When a lift-off panel leaves its cabinet, a coded magnetic switch beside the post must lose sight of a magnet on the panel; both have bodies of 26 x 36 mm, and each needs a mount that keeps magnetic steel from lying against its back. From the body's centre, two M4 screws stand 11 mm either way along its length and reach 4 mm past its back, and the switch's lead leaves through a central spigot 10 mm thick. The switch's centre is 30 mm from the post's face, with its back square to that face; the magnet goes over the panel's flat inside, with 23 mm free from its centre toward the panel's edge. A panel being hung may knock the switch with 100 N. One part should do for both places, six to a cabinet and 240 a year.

Mild steel behind the switch or the magnet would draw off the field, so the mount is 304, which is practically non-magnetic and can still be welded to the steelwork.

One plate, 44 x 40 x 5 mm, serves both places. Its long end reaches 30 mm from the body's centre, so on a post it is welded on by that edge. Its short end reaches 14 mm, just past the body. On a panel the plate lies flat with the short end toward the panel's edge, where 23 mm is free.

The M4 holes are tapped through. The screws use 4 mm of the 5 mm, so they don't push the plate off the panel. A 10.5 mm hole in the middle lets the switch's spigot through; under a magnet it stays empty.

A knock of 100 N on the switch's far edge, 43 mm out, stresses the welded edge, 36 mm between its rounded corners, to 4300/(36 x 5²/6) = 29 MPa. The plate is laser cut, drilled and tapped, and powder coated after welding with its threads masked.

The model, in FreeCAD:

```python
"""Switch pad."""

import FreeCAD as App
import Part
from FreeCAD import Vector

PANEL_SWITCH_IN = 30
SWITCH_PAD_T = 5
GUARD_HOLES = [(0, -11), (0, 11)]


def make_switch_pad():
    """Stainless, so that it keeps a safety switch or its magnet off the steel."""
    pad = Part.makeBox(PANEL_SWITCH_IN + 14, 40, SWITCH_PAD_T, Vector(-14, -20, -SWITCH_PAD_T))
    corners = [e for e in pad.Edges if e.BoundBox.ZLength > SWITCH_PAD_T / 2]
    pad = pad.makeFillet(2, corners)

    holes = [Part.makeCylinder(4 / 2, SWITCH_PAD_T, Vector(x, y, -SWITCH_PAD_T)) for x, y in GUARD_HOLES]
    holes.append(Part.makeCylinder(10.5 / 2, SWITCH_PAD_T, Vector(0, 0, -SWITCH_PAD_T)))
    return pad.cut(holes)


result = make_switch_pad()
Part.show(result)
```
